Each boot of a leg-training machine carries its user's calf on a flat metal tray. Design the cushion on that tray.

- Tray: 134 × 228 mm, the long side along the leg, with 18 mm corners and a flush top.
- Side plates stand 138 mm apart.
- The boot's ankle pivot lies 59 mm above the tray. The user's ankle joint should meet it, and lies about 49 mm above the lowest line of the calf.
- The leg must stay centred while the machine spreads and lifts it, by up to 28° and 45°. A strap between the side plates ties the ankle down.
- Load: 15 kg.
- Many users a day, wiped down after each.
- 400 a year.

The pivot height settles the thickness: 59 less 49 mm leaves 10 mm under the middle of the calf. A flat pad of that height would let the leg roll, so the top is a trough of 190 mm radius. With its rim rounded, it rises to about 19.5 mm at the sides, and it guides legs of different girth to the middle. At full lift and spread, though, the tray leans 19° to the side (sin 45° × sin 28° = 0.33), and the trough's sides are 18° at their steepest. The pad alone doesn't keep the leg centred there: the ankle strap must be closed before the machine moves.

The pad covers the whole tray, 134 × 228 mm with 18 mm corners. It leaves 2 mm to each side plate. The calf touches only a strip of it: if that is 70 mm wide, the 15 kg press with about 9 kPa.

Integral-skin polyurethane suits the wiping, since it has no seams or open cells. It is foamed in a shut mould. The sides lean in by 1 in 20 so that it comes out, and the trough's rim is rounded to 6 mm where the calf crosses it.

The shape is symmetrical, so one mould serves both legs.

CAD program (build123d, mm):

```python
"""Calf pad. z = 0 is the tray's top; y runs along the leg toward the foot, and the tray reaches from y = 192 to 420."""

import math
from build123d import *

CALF_S = (192, 420)
CALF_W = 134
CALF_PAD_T = 20
X, Y, Z = Vector(1, 0, 0), Vector(0, 1, 0), Vector(0, 0, 1)


def at(origin, z=Z, x=None):
    """A place with its z along z."""
    return Location(Plane(origin=Vector(origin), z_dir=z, x_dir=x or (Y if abs(Vector(z).normalized().X) > 0.99 else X)))


def rectangle(a0, a1, b0, b1, radius=0):
    return [(a0, b0, radius), (a1, b0, radius), (a1, b1, radius), (a0, b1, radius)]


def around(circles, inset=0):
    """The face inside a string laid anticlockwise round circles (a, b, radius); a negative radius is a hollow."""
    rings = [(Vector(a, b), r - inset) for a, b, r in circles]
    runs = []
    for (c0, r0), (c1, r1) in zip(rings, rings[1:] + rings[:1]):
        way, lean = (c1 - c0).normalized(), (r0 - r1) / (c1 - c0).length
        out = way * lean + Vector(way.Y, -way.X) * math.sqrt(1 - lean**2)
        runs.append((c0 + out * r0, c1 + out * r1))
    edges = []
    for (a, b), (c, _) in zip(runs, runs[1:] + runs[:1]):
        edges.append(Edge.make_line(a, b))
        if (c - b).length > 1e-6:
            edges.append(Edge.make_tangent_arc(b, b - a, c))
    return Face(Wire(edges))


def outline(corners, inset=0):
    """The face inside a polygon with rounded corners."""
    if sum(p[0] * q[1] - p[1] * q[0] for p, q in zip(corners, corners[1:] + corners[:1])) < 0:
        corners = corners[::-1]
    points, circles = [Vector(*c[:2]) for c in corners], []
    for k, p in enumerate(points):
        a, b = (points[k - 1] - p).normalized(), (points[(k + 1) % len(points)] - p).normalized()
        r = corners[k][2] if len(corners[k]) > 2 else 0
        centre = p + (a + b).normalized() * (r / math.sin(math.radians(a.get_angle(b)) / 2))
        circles.append((centre.X, centre.Y, math.copysign(r, b.cross(a).Z)))
    return around(circles, inset)


trough = 190
with BuildPart() as cushion:
    loft([Pos(0, 0, z) * outline(rectangle(-CALF_W / 2, CALF_W / 2, *CALF_S, 18), z / 20) for z in (0, 2 * CALF_PAD_T)], ruled=True)
    with Locations(at((0, sum(CALF_S) / 2, trough + CALF_PAD_T / 2), Y)):
        Cylinder(trough, 400, mode=Mode.SUBTRACT)
    fillet(max(cushion.faces().filter_by(GeomType.CYLINDER), key=lambda f: f.area).edges(), 6)

result = cushion.part
```
